- One of five in a row that press a rubber belt's lower run to the ground.
- Turns on a fixed steel sleeve, 12 outside.
- Datum: the inner wall's face. The next wall stands at 123, and the roller lies between them.
- The belt's smooth paths lie 15 below the sleeve's axis: one from 25.5 to 40.5, the other from 109 outward. Between and beside them are ribs 3 high.
- Worst load 1,640 N, when a stone lifts one roller.
- Belt speed 9 m/min. Water and sand get in, and nobody will grease it.
- Needed: 10,000 a year.

It has to run dry and wet on steel without grease, at low speed, which suits acetal. Turned from tube, it needs no mould, and the steps cost only lathe time.

Two treads of 30 diameter, 12 wide, run on the smooth paths, from 26.4 to 38.4 and from 109.8 to 121.8 along the roller. Elsewhere the waist is 20, which passes 2 above the ribs and leaves a wall of 3.8 round the bore.

The bore of 12.4 gives 0.4 of play on the sleeve. If only the length under the treads carries, 1,640 N / (24 x 12) = 5.7 MPa. The roller is 121.8 long, so it has 0.6 of room at each end. There are no seals, and grit will wear the bore in time.

CAD program (CadQuery, mm):

```python
"""Roller. z runs along it from its inner end, which lies 0.6 from the inner wall's face.
LANE_X, BODY_X and TROUGH_X are measured from the machine's centre line."""

import cadquery as cq

LEAD_IN = 0.5
LANE_X = 95
BODY_X = 57
WALL = 3
TROUGH_X = 188
PLATE_T = 5
ROLLER_D = 30
ROLLER_TREAD = 12
ROLLER_WAIST = 20
ROLLER_BORE = 12.4
ROLLER_PLAY = 0.6
INNER_X = BODY_X + PLATE_T
ROLLER_X = INNER_X + ROLLER_PLAY
ROLLER_L = TROUGH_X - WALL - ROLLER_PLAY - ROLLER_X


def roller_profile():
    """Two treads run on the smooth of the belt; the waist clears its ribs."""
    r, waist, bore, c = ROLLER_D / 2, ROLLER_WAIST / 2, ROLLER_BORE / 2, LEAD_IN
    first, last = LANE_X - ROLLER_TREAD / 2 - ROLLER_X, ROLLER_L - ROLLER_TREAD
    return [(bore + c, 0), (waist - c, 0), (waist, c), (waist, first), (r, first), (r, first + ROLLER_TREAD), (waist, first + ROLLER_TREAD), (waist, last), (r, last),
            (r, ROLLER_L - c), (r - c, ROLLER_L), (bore + c, ROLLER_L), (bore, ROLLER_L - c), (bore, c)]


profile = roller_profile()

result = cq.Workplane("XZ").polyline(profile).close().revolve(360, (0, 0, 0), (0, 1, 0))
```
